- Carries torque from a gearbox's hollow shaft to a crank, and turns a position cam at the rear.
- Datum: the gearbox's middle, with + toward the crank.
- Hollow shaft: 35 H7 bore from -75 to +75, with a 10 x 8 DIN 6885 keyway.
- Crank: 35 H7 bore from +75 to +129.5, with the same keyway. An M10 screw at this end draws the crank home.
- Cam: 20 mm bore from -82 to -97, with a 6 x 6 key in line with the crank's.
- Torque: 184 N m rated, 295 peak, 509 when the brake holds.
- A rod pushes across the axis at +166.5, with 2.6, 4.1 and 7.1 kN in those three cases when it stands square to the crank. It reverses constantly.
- It's fitted from the rear, with the gearbox already bolted down.
- Indoors; 360 a year.

The rod's push, 91.5 mm beyond the hollow shaft, governs this part. On a 35 mm section it bends at 2.6 kN × 91.5 / 4,209 mm³ = 56 MPa rated, 89 at peak and 154 under the brake. I turn it from quenched and tempered 42CrMo4, which I estimate bears about 220 MPa endlessly beside a keyway.

Forward of its collar the shaft runs at one diameter, 0.02 mm under 35, so it slides in from the rear and has no step where bending is greatest. The collar, 44 mm across and 5 long, stops against the hollow shaft and still clears the cam. The M10 screw pulls against it.

The front ends at 129, just inside the crank's bore, so the screw clamps the crank and not the shaft's end. The rear stub needs only 20 mm, as it drives just the cam. All three keyways lie in one line, so one setting can mill them. The shaft is blackened, which hardly changes the fits.

The part in build123d (millimetres):

```python
"""Output shaft. Quenched and tempered bar, with z = 0 in the middle of the gearbox. It runs through hollow shaft and crank without a step, and the end screw
draws both against its collar. The rod acts 91.5 beyond the hollow shaft, which gives 56 MPa of bending at rated torque, 89 at peak and 154
under the brake; beside a keyway the steel bears about 220 without end"""

from build123d import *

PITCH = {2: 0.4, 3: 0.5, 4: 0.7, 5: 0.8, 6: 1, 8: 1.25, 10: 1.5, 12: 1.75, 16: 1.5, 17: 1, 20: 1.5}
SHAFT_D = 35
SHOULDER = 75
SHAFT_END, SHAFT_PLAY, SHAFT_LEAD, SHAFT_COLLAR_D, SHAFT_COLLAR_L = 129, 0.02, 1, 44, 5  # the output shaft, which is pushed through the hollow shaft
STUB_D, STUB_END = 20, 97  # second shaft end, for the cam
STUB_KEY, STUB_KEY_L, STUB_KEY_SUNK, STUB_KEY_MID = 6, 14, 3.5, 88.5  # DIN 6885 A, in line with the crank's key
KEY_W = 10
KEY_H = 8
KEY_SUNK = 5
KEY_L, KEY_MID, GEAR_KEY_L, GEAR_KEY_MID = 50, 101.5, 90, -20  # in the crank and in the hollow shaft
EDGE_BREAK = 0.5
END_SCREW_D = 10
END_TAP_L, END_DRILL_L, CENTRE_D = 22, 27, 13  # the shaft's tapped centre hole
PIN_FILLET = 0.4


def key_shape(width, height, length, floor, middle):
    """A round-ended key along z, on the +x side of its shaft."""
    with BuildPart() as part:
        with BuildSketch(Plane.YZ.offset(floor)):
            with Locations((0, middle)):
                SlotOverall(length, width, rotation=90)
        extrude(amount=height)
    return part.part


def make_gearbox_key():
    return key_shape(KEY_W, KEY_H, GEAR_KEY_L, SHAFT_D / 2 - KEY_SUNK, GEAR_KEY_MID)


def make_shaft_key():
    return key_shape(KEY_W, KEY_H, KEY_L, SHAFT_D / 2 - KEY_SUNK, KEY_MID)


def make_cam_key():
    return key_shape(STUB_KEY, STUB_KEY, STUB_KEY_L, STUB_D / 2 - STUB_KEY_SUNK, -STUB_KEY_MID)


seat, stub, back = (SHAFT_D - SHAFT_PLAY) / 2, (STUB_D - SHAFT_PLAY) / 2, -SHOULDER - SHAFT_COLLAR_L
with BuildPart() as part:
    with BuildSketch(Plane.XZ) as profile:
        Polygon((0, -STUB_END), (stub - SHAFT_LEAD, -STUB_END), (stub, SHAFT_LEAD - STUB_END), (stub, back), (SHAFT_COLLAR_D / 2, back),
                (SHAFT_COLLAR_D / 2, -SHOULDER), (seat, -SHOULDER), (seat, SHAFT_END - SHAFT_LEAD), (seat - SHAFT_LEAD, SHAFT_END), (0, SHAFT_END), align=None)
        fillet([profile.vertices().sort_by_distance(root)[0] for root in ((stub, back, 0), (seat, -SHOULDER, 0))], PIN_FILLET)
        chamfer(profile.vertices().group_by(Axis.X)[-1], EDGE_BREAK)
    revolve(axis=Axis.Z)
    with Locations((0, 0, SHAFT_END)):
        CounterSinkHole((END_SCREW_D - PITCH[END_SCREW_D]) / 2, CENTRE_D / 2, END_DRILL_L, 60)
        Hole(END_SCREW_D / 2, END_TAP_L)  # M10
    add([make_shaft_key(), make_gearbox_key(), make_cam_key()], mode=Mode.SUBTRACT)

result = part.part
```
